We need the liquid tank of a spraying multirotor: 5 litres of pesticide, hung by its neck under the hub and refilled in place from behind. Heights count down from the top of the neck. A cap enters the neck with a spigot 75 mm across and 6 mm long and presses a gasket on the rim. A collar with an 81 mm opening and a 2.5 mm lip carries a flange 90 mm across and 2 mm thick. The ground is 387 mm down, and 80 mm above it must stay free for stubble. A pump begins 93 mm ahead of the neck's axis. The filler takes a bought cap with a 40 x 4 trapezoidal thread and a 13 mm skirt. In a hard turn the full tank pulls sideways with 54 N, 162 mm down. It is vented. 200 a year.

HDPE stands up to the pesticides, and blow moulding makes the hollow form in one piece with a 2 mm wall. The body is 145 mm wide, 165 mm long and 282 mm high with its neck, which leaves 105 mm to the ground. Its 26 mm corners keep the blown wall from thinning.

The neck is 80 mm outside. The side pull gives 7.9 N m at its root, or 0.9 MPa in the neck itself. A flat top round the neck would flex and let the jug sway, so the shoulder is a cone at 25 degrees, with an 8 mm radius into the neck.

The filler rises 30 degrees out of the back, with its lip high enough for 5.1 litres to stand below it. It lies on the mould's parting plane, so two halves release it, thread and all. The sides have 1 degree of draft from that plane.

The part in build123d (millimetres):

```python
"""Tank. z = 0 is its floor and z points up, so the top of the neck is at 281.8; the filler's side, +y, is the back."""

import math
from build123d import *

UP = (Align.CENTER, Align.CENTER, Align.MIN)
DOWN = (Align.CENTER, Align.CENTER, Align.MAX)
ARM_Z = 425
PLATE_T = 2
CLAMP_H = 29
BELLY_Z = ARM_Z - CLAMP_H / 2 - PLATE_T
TANK_W = 145
TANK_L = 165
TANK_Z = 105
TANK_CORNER = 26
TANK_WALL = 2
TANK_DRAFT = 1
SHOULDER_H = 267  # at the neck; the cone keeps the full jug from swaying
SHOULDER_SLOPE = 25
NECK_D = 80
NECK_ROOT = 8
NECK_FLANGE_D = 90
CAP_TOP = 20
GASKET_SET = 1.7  # as the collar squeezes it
NECK_TOP = BELLY_Z - CAP_TOP - GASKET_SET
COLLAR_Z = NECK_TOP - TANK_WALL
FILLER_AT = (0, 78, 240)
FILLER_RISE = 30
FILLER_D = 37
FILLER_L = 28
FILLER_ROOT = 3
FILLER_MOUTH = 33
FILLER_CREST = 40
FILLER_PITCH = 4
FILLER_TURNS = 2
FILLER_TIP = 1.2
FILLER_FLANKS = 30
FILLER_THREAD_START = 11  # below the mouth


def sin(degrees):
    return math.sin(math.radians(degrees))


def cos(degrees):
    return math.cos(math.radians(degrees))


def tan(degrees):
    return math.tan(math.radians(degrees))


def facing(at, z_dir, x_dir=None):
    """The place at a point whose z axis points the given way."""
    return Plane(origin=Vector(at), z_dir=z_dir, x_dir=x_dir).location


FILLER_WAY = Vector(0, cos(FILLER_RISE), sin(FILLER_RISE))
FILLER = facing(FILLER_WAY * FILLER_L + FILLER_AT, FILLER_WAY, (1, 0, 0))  # its mouth, on the tank


def on_filler(edge, radius):
    """Whether an edge lies where the filler of that radius leaves the jug."""
    spots = [Plane(FILLER).to_local_coords(edge @ u) for u in (0, 0.5, 1)]
    return all(abs(math.hypot(p.X, p.Y) - radius) < 0.05 and abs(p.Z + FILLER_L) < 10 for p in spots)


def jug(inset, neck_top):
    """The tank's outer form, or the room inside it; it is parted at x = 0."""
    neck, rim = NECK_D / 2 - inset, SHOULDER_H + inset * tan(SHOULDER_SLOPE) - inset / cos(SHOULDER_SLOPE)
    with BuildPart() as form:
        with BuildSketch(Plane.YZ):
            with Locations((0, inset)):
                Rectangle(TANK_L - 2 * inset, neck_top + 10, align=(Align.CENTER, Align.MIN))
        extrude(amount=TANK_W / 2 - inset, both=True, taper=TANK_DRAFT)
        with BuildSketch(Plane.YZ) as shoulder:
            Polygon((0, 0), (TANK_L, 0), (TANK_L, rim - (TANK_L - neck) * tan(SHOULDER_SLOPE)), (neck, rim), (neck, neck_top), (0, neck_top), align=None)
            fillet(shoulder.vertices().filter_by(lambda v: abs(v.Y - rim) < 0.01), NECK_ROOT + inset)
        revolve(axis=Axis.Z, mode=Mode.INTERSECT)
        fillet(form.edges().filter_by(lambda edge: abs(edge.center().X) > 1 and edge.center().Z < rim - 5), TANK_CORNER - inset)
        with Locations(FILLER * Pos(0, 0, -inset)):
            Cylinder(FILLER_D / 2 - inset, 2 * FILLER_L, align=DOWN)
        fillet(form.edges().filter_by(lambda edge: on_filler(edge, FILLER_D / 2 - inset)), FILLER_ROOT + inset)
    return form.part


def thread_turn(crest, tip):
    """One right-handed turn of the filler's thread, from z = 0 on +x."""
    r, root = crest / 2, FILLER_D / 2 - 0.3
    foot = tip / 2 + (r - root) * tan(FILLER_FLANKS / 2)
    with BuildPart() as turn:
        with BuildLine() as helix:
            Helix(FILLER_PITCH, FILLER_PITCH, root)
        with BuildSketch(Plane.XZ):
            Polygon((root, -foot), (r, -tip / 2), (r, tip / 2), (root, foot), align=None)
        sweep(path=helix.wire(), is_frenet=True)
    return turn.part


def tank_form(neck_top):
    """The outside with the neck's flange and the filler's thread, solid."""
    flange, turn = COLLAR_Z - TANK_Z, thread_turn(FILLER_CREST, FILLER_TIP)
    with BuildPart() as form:
        add(jug(0, flange))
        with Locations((0, 0, flange)):
            Cylinder(NECK_FLANGE_D / 2, neck_top - flange, align=UP)
        for k in range(FILLER_TURNS):
            with Locations(FILLER * Pos(0, 0, k * FILLER_PITCH - FILLER_THREAD_START)):
                add(turn)
    return form.part


top = NECK_TOP - TANK_Z
with BuildPart() as tank:
    add(tank_form(top))
    add(jug(TANK_WALL, top + 1), mode=Mode.SUBTRACT)
    fillet(tank.faces().sort_by(Axis.Z)[-1].inner_wires()[0].edges(), TANK_WALL - 0.2)
    with Locations(FILLER):
        Hole(FILLER_MOUTH / 2, 2 * TANK_WALL)

result = tank.part
```
